We need the column of a short pedestal under a motorised camera head. It stands between two aluminium plates whose facing surfaces are 45 mm apart. Taking the lower plate's top face as zero, four round lugs there, 3 mm high, touch a 35.1 mm circle around the column's axis. The upper plate has a seat on the same axis, 35.1 mm across and 1.5 mm deep, from z 45 to 46.5. A 3/8-16 stand screw comes up through the lower plate on that axis and may stand a few millimetres proud. The worst push on the camera bends the column with up to 40 N m at its foot. It is used indoors and in view. We build 400 heads a year, one column each.

The column must centre itself between lugs and seat, leave its middle free for the stand screw and take 40 N m. A round tube does all three. I choose 6061 tube of 34.925 mm, which drops into both 35.1 mm locations with 0.2 mm of play, with a wall of 3.175 mm.

The section modulus is about 2300 mm³, so 40 N m gives 17 MPa. That matters because I weld the tube to both plates, and the heat takes away much of the alloy's temper; 17 MPa is still low for the softened metal.

The length is the 45 mm gap plus the 1.5 mm seat, 46.5 mm. Two square saw cuts are all the work: no turning, no holes and no chamfers. The 28.6 mm bore clears the stand screw easily. Paint goes on after welding.

The part in CadQuery (millimetres):

```python
"""Post."""

import cadquery as cq

POST_D = 34.925
POST_WALL = 3.175
POST_H = 45
POST_SEAT = 1.5

result = (
    cq.Workplane("XY")
    .circle(POST_D / 2)
    .circle(POST_D / 2 - POST_WALL)
    .extrude(POST_H + POST_SEAT)
)
```
